A servo gripper's head is built in sections along one centre line. This section joins the mounting flange to the front section and houses the front half of the shaft coupling.

1. Span 43 mm between the two neighbours' flat faces.
2. Clear a turning coupling 30 mm in diameter on the centre line.
3. Let four M4 screws pass from the flange into the front section, at 20 mm either side and 11 mm above and below the centre line.
4. Locate both neighbours by 4 mm dowels, 20 mm either side at centre height. Their holes are a sliding fit.
5. Continue the front section's outline: 52 mm wide, 17 mm above and 38 mm below the centre line, corners R4.
6. Carry 23 N m of twist when the drive stalls.
7. Dry indoor use, handled by fitters. 50 a year.

The neighbours set the length, outline and hole pattern. What remains is to carry the twist round a large tunnel.

I mill it from 7075 square bar in two set-ups and hard-anodise it. The tunnel is 31 mm, leaving 0.5 mm all round the coupling. That leaves only 1.5 mm of metal above it. The sides are 10.5 mm thick and hold all the screws and dowels, and below there is 22.5 mm.

The dowel holes are reamed right through at 3.98 mm, so one pass aligns both ends. I plug them for the anodising: a hard coat grows about 0.02 mm on each wall, which would close them to 3.94 mm, too tight for the pins. The pins press in here and slide into the neighbours. At 23 N m and 40 mm spacing each takes 575 N, or 46 MPa in shear, even if the screws' friction carries nothing.

The screw holes are plain 4.5 mm clearance, since the long screws only clamp the stack. A chamfer at the tunnel's rear mouth leads the coupling in.

CAD program (OpenSCAD, mm):

```openscad
// Rear body.

$fn = 96;

CLEARANCE = 4.5;  // M4
LEAD_IN = 0.5;
PRESS = 0.02;
DOWEL = 4;
TUNNEL = 31;  // round the coupling
BODY_W = 52;
BODY_TOP = 17;
BODY_BOTTOM = 38;
BODY_R = 4;
REAR_L = 43;
BODY_SCREW = [20, 11];
BODY_DOWEL = 20;
eps = 0.01;

module body_outline() {
    offset(r = BODY_R) offset(delta = -BODY_R)
        translate([-BODY_W / 2, -BODY_BOTTOM])
            square([BODY_W, BODY_BOTTOM + BODY_TOP]);
}

module through_hole(d) {
    translate([0, 0, -eps])
        cylinder(d = d, h = REAR_L + 2 * eps);
}

module tunnel() {
    through_hole(TUNNEL);
    // countersink
    translate([0, 0, REAR_L - LEAD_IN - 0.1])
        cylinder(r1 = TUNNEL / 2 - 0.1, r2 = TUNNEL / 2 + LEAD_IN + eps, h = LEAD_IN + 0.1 + eps);
}

difference() {
    linear_extrude(REAR_L) body_outline();

    tunnel();

    // body screws
    for (x = [-1, 1], y = [-1, 1])
        translate([x * BODY_SCREW[0], y * BODY_SCREW[1], 0])
            through_hole(CLEARANCE);

    // dowels
    for (x = [-1, 1])
        translate([x * BODY_DOWEL, 0, 0])
            through_hole(DOWEL - PRESS);
}
```
